- Job: holds a quartz window in the wall of a firefighting robot, so that a camera, lamp or radar behind it can see out.
- Datum: the wall's outer face, on the window's axis.
- Wall: stainless 304, 15 mm thick at five places and 4 mm at the sixth, with a 58.4 mm hole.
- Window: quartz disc 46 × 6 mm, with a graphite gasket 46 × 36 × 1.5 mm on each side.
- Clamp: a slotted ring M48 × 1.5, 10 mm long, screwed in from outside.
- Device behind: 34 mm in diameter. Its face is 31 mm behind the datum in the thick wall and 20 mm in the thin one. It has its own mount.
- Conditions: 1000 °C outside, spray water, knocks from debris.
- The joint to the wall must be tight, and a broken window is changed from outside.
- Quantity: 360 a year.

One sleeve has to suit both walls, so the thin wall's device sets its depth. It reaches 18 mm in, 2 mm short of that device.

It is turned from 304 bar, the same steel as the wall it is welded to. The body is 58 mm in diameter. Outside the wall a 68 mm collar stands 6 mm proud; it stops the sleeve in its hole and gives the weld an edge.

From the inside, a 3 mm lip with a 36 mm bore carries the first gasket and leaves the 34 mm device a clear view. Then comes a 46.5 mm pocket, which lets the quartz lie loose by 0.5 mm so that the steel does not grip it. The last 15 mm are threaded M48 × 1.5. Gaskets and pane take 9 mm and the ring 10, so the ring ends 2 mm below the rim, out of the way of knocks.

The part in CadQuery (millimetres):

```python
"""Window sleeve. z runs outward from its inner end; the wall's outer face, the brief's datum, lies at z = 18."""

import cadquery as cq

EDGE = 0.5  # chamfer on turned edges

PORT_D = 58
PORT_THREAD = 48
PORT_PROUD = 6
PORT_L = 24
PORT_BORE = 36
PANE_Z = 3
PORT_THREAD_L = 15
FINE_PITCH = 1.5

body_r = PORT_D / 2
flange_r = (PORT_D + 10) / 2
flange_z = PORT_L - PORT_PROUD
bore_r = PORT_BORE / 2
minor_r = (PORT_THREAD - FINE_PITCH) / 2
thread_r = PORT_THREAD / 2
thread_z = PORT_L - PORT_THREAD_L

# outer and inner contours (radius, z), from the inner end
outside = [
    (body_r - EDGE, 0),
    (body_r, EDGE),
    (body_r, flange_z),
    (flange_r - EDGE, flange_z),
    (flange_r, flange_z + EDGE),
    (flange_r, PORT_L - EDGE),
    (flange_r - EDGE, PORT_L),
]
inside = [
    (bore_r + EDGE, 0),
    (bore_r, EDGE),
    (bore_r, PANE_Z - EDGE),
    (bore_r + EDGE, PANE_Z),
    (minor_r, PANE_Z),
    (minor_r, thread_z),
    (thread_r, thread_z),
    (thread_r, PORT_L - EDGE),
    (thread_r + EDGE, PORT_L),
]

result = (
    cq.Workplane("XZ")
    .polyline(outside + inside[::-1])
    .close()
    .revolve(360, (0, 0, 0), (0, 1, 0))
)
```
